A mower blade, 0.8 mm thick with a 5.2 mm hole, must hang on this fastener and swing freely while the disc above turns at 3,000 rpm. The blade pulls sideways with 27 N. The fastener goes up into an M4 brass insert, 6 mm long, whose end is flush with the disc's underside; the hole behind it is 7.5 mm deep in all. When it is fully tight the blade must still have about 0.3 mm of end play. Below the blade there are 5 mm before the tips of the guard pegs. Owners change blades with an ordinary cross-head screwdriver, in wet grass. With three in a mower, the yearly number is 60,000.

The screw must tighten hard without pinching the blade, so it has a shoulder that lands on the insert. The shoulder is 5 mm across and 1.1 mm long: the blade's 0.8 mm plus 0.3 mm of play.

The head is 9.5 mm across, which overlaps the blade's hole by about 2.1 mm all round. It is 2.4 mm high, so it stays above the guard's pegs. In a plain cross with upright walls a screwdriver's tapered tip would find little hold, so the recess is a Phillips no. 2 as in an M4 pan head. It is 4.4 mm across, its wings narrow to 2.3 mm at a depth of 2.1 mm, and a shallow point goes 0.6 mm deeper for the driver's tip. The point ends 0.8 mm above the relief, but the pull of tightening passes further out, at the relief's rim, where at least 2.2 mm of metal is left.

Under the shoulder a 1 mm relief, 3.1 mm across, lets the shoulder seat flat. This is the weakest section. With the blade resting on the head, 27 N acts at most 1.7 mm from its far end, giving about 16 MPa. Tightening adds far more: 1 N m pulls with about 1,250 N, or 165 MPa, and half of it twists the relief, with about 85 MPa. Together that is about 235 MPa, roughly half of the 450 MPa at which a headed 304 screw (A2-70) yields, so the other half is left for stones. M4 thread follows for 4.5 mm, inside the insert.

A screw that backs out throws its blade, so the rolled thread has a nylon locking patch, about 3 mm long. The program does not draw the patch, so the order for the screws must name it. The patch wears, so each new blade comes with a new screw.

At 60,000 a year it is headed from 304 stainless wire, with relief and thread rolled, so there is no cutting waste.

The part in CadQuery (millimetres):

```python
"""Blade screw, drawn head up; in the mower it hangs head down. z = 0 is the face of the head that the blade rests on."""

import math
import cadquery as cq

BLADE = (45, 18, 0.8)
BLADE_PLAY = 0.3


def slope(degrees):
    return math.tan(math.radians(degrees))


def cross(long, wide):
    a, b = long / 2, wide / 2
    return [(a, -b), (a, b), (b, b), (b, a), (-b, a), (-b, b), (-a, b), (-a, -b), (-b, -b), (-b, -a), (b, -a), (b, -b)]


def section(points):
    """A solid of (radius, z) corners revolved about z."""
    return cq.Workplane("XZ").polyline(points).close().revolve(360, (0, 0), (0, 1))


def groove_profile(r, z, groove):
    d, wide = groove
    return [(r, z), (d / 2, z), (d / 2, z + wide), (r, z + wide)]


BLADE_SCREW_HEAD, BLADE_SCREW_LONG, BLADE_SCREW_NECK, BLADE_SCREW_RECESS = (9.5, 2.4), 6.6, (3.1, 1), (4.4, 1, 2.1)
RECESS_POINT = (2.3, 0.6)  # diameter and depth of the point below the recess's wings
SHOULDER_Z = -BLADE[2] - BLADE_PLAY
BLADE_SCREW = [(0, -BLADE_SCREW_LONG), (2, -BLADE_SCREW_LONG), *groove_profile(2, SHOULDER_Z - BLADE_SCREW_NECK[1], BLADE_SCREW_NECK)[:3], (2.5, SHOULDER_Z),
               (2.5, 0), (BLADE_SCREW_HEAD[0] / 2, 0), (BLADE_SCREW_HEAD[0] / 2, 1.2), (3.2, BLADE_SCREW_HEAD[1]), (0, BLADE_SCREW_HEAD[1])]

(long, wide, deep), (tip, point), top = BLADE_SCREW_RECESS, RECESS_POINT, BLADE_SCREW_HEAD[1]
# Phillips no. 2: a cross whose sides lean by 3 degrees, within a cone that fits the driver's tip
cone = section([(0, top - deep - point), (tip / 2, top - deep), (long / 2, top), (0, top)])
z0, z1 = -1, top + 1
low, high = 2 * (z0 - top) * slope(3), 2 * (z1 - top) * slope(3)  # growth of the cross's sizes, which hold at the top
recess = (
    cq.Workplane("XY", origin=(0, 0, z0))
    .polyline(cross(long + 1 + low, wide + low)).close()
    .workplane(offset=z1 - z0)
    .polyline(cross(long + 1 + high, wide + high)).close()
    .loft(ruled=True)
    .intersect(cone)
)

screw = section(BLADE_SCREW).cut(recess)  # the thread's nylon locking patch is not drawn

result = screw
```
